This piece hangs under the arm half of a tool changer, plugs into the tool half and houses the lock. Datum: flange axis, coupling face z = 0, arm side up.

- Above: a 31 H7 seat in the arm body, floor at z = 2. Six sprung M2.5 screws on a 25 mm circle, at 52, 90 and 128° and mirrored, reach 3 mm into the piece. A 2 mm dowel at x -11.8, y 6.9 clocks it.
- Below: a 31.5 mm bore with its floor at z -15.5.
- Two jaws, 19.8 wide and 4.9 thick, lie with their undersides at z -10 and slide out along ±y.
- A carrier (x -7.7 to 3.5, 15.3 wide, z -4.7 to 1.9) travels 9 mm toward +x and must be stopped here at both ends. Its pins reach down among the jaws.
- A slider 8.88 wide crosses at z 0.9.

The jaws press down with 2,870 N, a million times. 300 a year.

The piece is a round plug with sliding steel inside it, so it is turned from 420 stainless, then milled. The jaws' window is induction hardened, and the seat and top are ground.

The body is 31.3 across and 15 long, which leaves 0.1 a side in the bore and 0.5 below. A 2 mm tip radius leads it in. The seat is 30.97 across, free enough to move on its springs.

A window 20 x 5 runs right through along y, with its floor at z -10. From above, a pocket 20.2 long takes the 11.2 mm carrier plus its 9 mm stroke, so its ends are the stops. The pocket floor has a 0.5 radius against quench cracks. A bed at z 0.87 carries the slider with 0.03 to spare.

The clamp pulls on the two columns beside the window. The pocket cuts the weaker one to about 58 mm², so its direct tension is 1,435 / 58 = 25 MPa.

CAD program (FreeCAD, mm):

```python
"""Spigot."""

import FreeCAD as App
import Part
from FreeCAD import Vector
from math import cos, radians, sin, sqrt, tan

PITCH = {2: 0.4, 2.5: 0.45, 3: 0.5, 4: 0.7, 5: 0.8}  # ISO 261 coarse threads
DRILL_POINT = 140
EDGE = 0.3  # broken edges and hole mouths
SIDES = (1, -1)
REAM_SHORT = 0.5
STROKE = 9
SPIGOT_CIRCLE = 25
SPIGOT_SCREWS = [(SPIGOT_CIRCLE / 2 * cos(radians(a)), side * SPIGOT_CIRCLE / 2 * sin(radians(a))) for side in SIDES for a in (52, 90, 128)]
SPIGOT_D, SPIGOT_L, SPIGOT_TIP_R = 31.3, 15, 2
SPIGOT_SEAT, SPIGOT_SEAT_H, SPIGOT_SEAT_PLAY = 31, 2, 0.03
CLOCK_AT = (-11.8, 6.9)
CLOCK_D = 2
CLOCK_DEPTH = 3.5
SPIGOT_THREAD, BED_W, BED_Z = 5.5, 9.4, 0.87
WINDOW_W, WINDOW_H, WINDOW_R, WINDOW_TOP = 20, 5, 2.05, -5
CARRIER_X = (-7.7, 3.5)
CARRIER_W = 15.3
CARRIER_PLAY, POCKET_R, POCKET_FLOOR_R = 0.06, 2.2, 0.5
WINDOW_Z = WINDOW_TOP - WINDOW_H / 2


def cut_hole(shape, at, *steps, mouth=EDGE, point=False):
    """Cuts a stepped hole, (diameter, depth) by (diameter, depth), along -Z from the point at."""
    outline, top = [(0, 0)], 0
    if mouth:
        outline, top = outline + [(steps[0][0] / 2 + mouth, 0)], mouth
    for d, depth in steps:
        outline, top = outline + [(d / 2, -top), (d / 2, -depth)], depth
    outline.append((0, -top - point * steps[-1][0] / 2 / tan(radians(DRILL_POINT / 2))))
    wire = Part.makePolygon([Vector(x, 0, z) for x, z in outline + outline[:1]])
    cutter = Part.Face(wire).revolve(Vector(0, 0, 0), Vector(0, 0, 1), 360)
    return shape.cut(cutter.translated(at))


def edges_along(shape, axis):
    return [e for e in shape.Edges if abs(e.tangentAt(e.FirstParameter).dot(axis)) > 0.99]


def bottom_edges(shape):
    z = min(v.Z for v in shape.Vertexes)
    return [e for e in shape.Edges if e.CenterOfMass.z < z + 0.001]


def carrier_pocket():
    """Its two ends are the stops of the lock."""
    width = CARRIER_W + 2 * CARRIER_PLAY
    box = Part.makeBox(CARRIER_X[1] + STROKE - CARRIER_X[0], width, SPIGOT_SEAT_H - WINDOW_Z,
                       Vector(CARRIER_X[0], -width / 2, WINDOW_Z))
    return box.makeFillet(POCKET_R, edges_along(box, Vector(0, 0, 1)))


def jaw_window():
    """In x and z."""
    box = Part.makeBox(WINDOW_W, 2 * SPIGOT_D, WINDOW_H,
                       Vector(-WINDOW_W / 2, -SPIGOT_D, WINDOW_TOP - WINDOW_H))
    return box.makeFillet(WINDOW_R, edges_along(box, Vector(0, 1, 0)))


r, seat = SPIGOT_D / 2, (SPIGOT_SEAT - SPIGOT_SEAT_PLAY) / 2
tip_x, tip_z = r - SPIGOT_TIP_R, -SPIGOT_L + SPIGOT_TIP_R
outline = Part.makePolygon([Vector(x, 0, z) for x, z in (
    (r, tip_z), (r, -0.5), (seat, -0.2), (seat, SPIGOT_SEAT_H - EDGE), (seat - EDGE, SPIGOT_SEAT_H),
    (0, SPIGOT_SEAT_H), (0, -SPIGOT_L), (tip_x, -SPIGOT_L))])
tip = Part.Arc(Vector(tip_x, 0, -SPIGOT_L),
               Vector(tip_x + SPIGOT_TIP_R / sqrt(2), 0, tip_z - SPIGOT_TIP_R / sqrt(2)),
               Vector(r, 0, tip_z)).toShape()
profile = Part.Face(Part.Wire(outline.Edges + [tip]))
spigot = profile.revolve(Vector(0, 0, 0), Vector(0, 0, 1), 360)

spigot = spigot.cut(jaw_window())

# the slider's bed
bed = Part.makeBox(SPIGOT_D, BED_W, SPIGOT_SEAT_H, Vector(-r, -BED_W / 2, BED_Z))
spigot = spigot.cut(bed)

# its floor is rounded for the quench
pocket = carrier_pocket()
pocket = pocket.makeFillet(POCKET_FLOOR_R, bottom_edges(pocket))
spigot = spigot.cut(pocket)

for x, y in SPIGOT_SCREWS:
    spigot = cut_hole(spigot, Vector(x, y, SPIGOT_SEAT_H), (2.5, SPIGOT_THREAD),
                      (2.5 - PITCH[2.5], SPIGOT_SEAT_H - WINDOW_Z), mouth=0.2)
spigot = cut_hole(spigot, Vector(*CLOCK_AT, SPIGOT_SEAT_H), (CLOCK_D, CLOCK_DEPTH + REAM_SHORT),
                  mouth=0.2, point=True)

result = spigot.removeSplitter()
Part.show(result)
```
